The dummy steering wheel on our 1/15 kart needs a column. The only place to stand it is the top of the servo's aluminium case, which we can't drill. The flat there is 7 mm wide and 8.6 mm long, less 0.2 mm chamfers at its edges.

Take the middle of that flat as datum. The wheel's hub, 4.4 mm in diameter, must seat at a point 2.1 mm to the rear and 3.2 mm up, on an axis tilted 50° rearward from vertical. One M1.6 screw runs down that axis and enters your part by 3.2 mm.

The wheel doesn't turn, but fingers will catch it: allow 2 N. It is in plain view. 200 a year.

With no holes allowed in the case, I want as much flat area as will fit, for double-sided tape. The plate is 6.4 × 7.4 mm and 0.6 mm thick. Its 47 mm² sees only about 0.04 MPa from a straight 2 N pull; a sideways pull peels harder and is worth a test.

A column leaning at the full 50° would droop in printing. So the 3.6 mm column leans only about 41°, from a foot set slightly forward, and a 4.8 mm collar at its top turns to the 50° that the hub needs. A web under the collar carries its overhang and stiffens the neck.

The screw hole is 1.3 mm and 3.7 mm deep, so the screw forms its own thread and stops short of the bottom.

It is PLA, printed on its plate in 0.1 mm layers, which suits so small a visible piece.

The part in build123d (millimetres):

```python
"""Wheel base. The steering column on a plate that is taped to the servo. Origin: the middle of its underside."""

import math
from build123d import *

PILOT_D = 1.3
SERVO_TOP = 24.5
COLUMN_AT, COLUMN_TILT = (0, 23.2, 28.9), 50
WHEEL_HUB_L = 1.8
COLUMN_D, COLLAR_D, COLLAR_L = 3.6, 4.8, 1.2
COLUMN_FOOT = -0.8                  # where the column meets its plate, from the plate's middle
BASE_Y, BASE_SIZE = 19.7, (6.4, 7.4, 0.6)
X = Vector(1, 0, 0)
Y = Vector(0, 1, 0)
ON_BASE = (Align.CENTER, Align.CENTER, Align.MIN)
HANGING = (Align.CENTER, Align.CENTER, Align.MAX)


def outline(points, mode=Mode.ADD):
    """A polygon through points, in the current sketch."""
    face = Face(Wire.make_polygon([Vector(p) for p in points]))
    add(face if face.normal_at().Z > 0 else -face, mode=mode)


def facing(origin, way, across=None):
    """The place of a piece whose own Z points along way."""
    way = Vector(way)
    return Plane(origin, x_dir=across or (Y if abs(way.X) > 0.9 else X), z_dir=way).location


COLUMN = Plane(COLUMN_AT, x_dir=-X, z_dir=(0, math.sin(math.radians(COLUMN_TILT)), math.cos(math.radians(COLUMN_TILT))))

column = Plane(COLUMN.origin - Vector(0, BASE_Y, SERVO_TOP), x_dir=X, z_dir=COLUMN.z_dir).offset(-WHEEL_HUB_L)
neck = column.from_local_coords((0, 0, -COLLAR_L / 2))
with BuildPart() as base:
    Box(*BASE_SIZE, align=ON_BASE)
    with Locations(column):
        Cylinder(COLLAR_D / 2, COLLAR_L, align=HANGING)
    with Locations(facing(neck, neck - Y * COLUMN_FOOT)):
        Cylinder(COLUMN_D / 2, 8, align=HANGING)
    with BuildSketch(Plane.YZ):     # a web under the collar
        outline([(0, 0), (BASE_SIZE[1] / 2 - 0.2, 0), (BASE_SIZE[1] / 2 - 0.2, 1.3), (column.origin.Y, column.origin.Z - 0.1)])
    extrude(amount=COLUMN_D / 2 - 0.3, both=True)
    with Locations(column):
        Cylinder(PILOT_D / 2, 3.7, align=HANGING, mode=Mode.SUBTRACT)
    split(bisect_by=Plane.XY)

result = base.part
```
